Behind each column of a vehicle lift, a safety latch pivots between two side pieces. This is the side piece. Datum: pivot pin axis; x toward the column, z up, in mm.
- Column's flat back at x 25.
- Pivot pin: 17.8 diameter. It pulls up with as much as 55 kN, shared by two side pieces that stand 22 apart.
- Rope pulley, 70 diameter, on a shoulder bolt with 13 of M8 thread: at (7, 75) on one column, (7, -75) on the other.
- Return spring post, the same bolt, at (7, 125).
- A 6 mm spring pin keeps the rope in the lower pulley, at (7, -114).
- One piece should serve all four places on a lift.
- Indoors, under a cover.
- 1,600 a year.

Everything here lies in one plane, so a laser-cut plate of S355, welded by its long edge to the column, is enough.

Thickness comes from the shoulder bolts: 13 mm of thread needs a little more plate, so it is 15 mm. The pin then bears with 27.5 kN / (17.8 × 15) = 103 MPa.

The plate is a strip 33 mm deep and 270 mm tall, from z -128 to 142, just enough to take the bolt holes and the keeper. Round the pivot it swells to a 22 mm radius, which leaves 13 mm of steel outside the 18 mm bore.

Both pulley positions are tapped in every plate, and all holes go straight through. The same piece therefore fits left or right, on either column, at the cost of some unused holes. The pivot bore is reamed after welding so that the pair lines up, and bores and threads are masked for painting.

The model, in CadQuery:

```python
"""Cheek."""

import cadquery as cq

BACK = -110
DOG_X = -135
DOG_PIN = (18, 62)
CHEEK_T = 15
CHEEK = (-8, -128, 142)
CHEEK_BOSS = 22
AXLE_X = 7
AXLE_Z = 75
POST_Z = 125
LARGE = 70
KEEPER, KEEPER_GAP = (6, 30), 1  # the pin stands 1 mm off the pulley's rim, too close for the 3 mm rope to slip out


def keeper_reach(pulley):
    return pulley / 2 + KEEPER_GAP + KEEPER[0] / 2


rear, low, high = CHEEK
plate = (
    cq.Workplane("XZ")
    .moveTo(rear, low)
    .rect(BACK - DOG_X - rear, high - low, centered=False)
    .extrude(CHEEK_T / 2, both=True)
    .edges("|Y")
    .edges("<X")
    .fillet(12)
)
boss = cq.Workplane("XZ").circle(CHEEK_BOSS).extrude(CHEEK_T / 2, both=True)
holes = (
    cq.Workplane("XZ")
    .circle(DOG_PIN[0] / 2)
    .pushPoints([(AXLE_X, z) for z in (-AXLE_Z, AXLE_Z, POST_Z)])
    .circle(8 / 2)
    .moveTo(AXLE_X, -AXLE_Z - keeper_reach(LARGE))
    .circle(KEEPER[0] / 2)
    .extrude(CHEEK_T, both=True)
)

result = plate.union(boss).cut(holes)
```
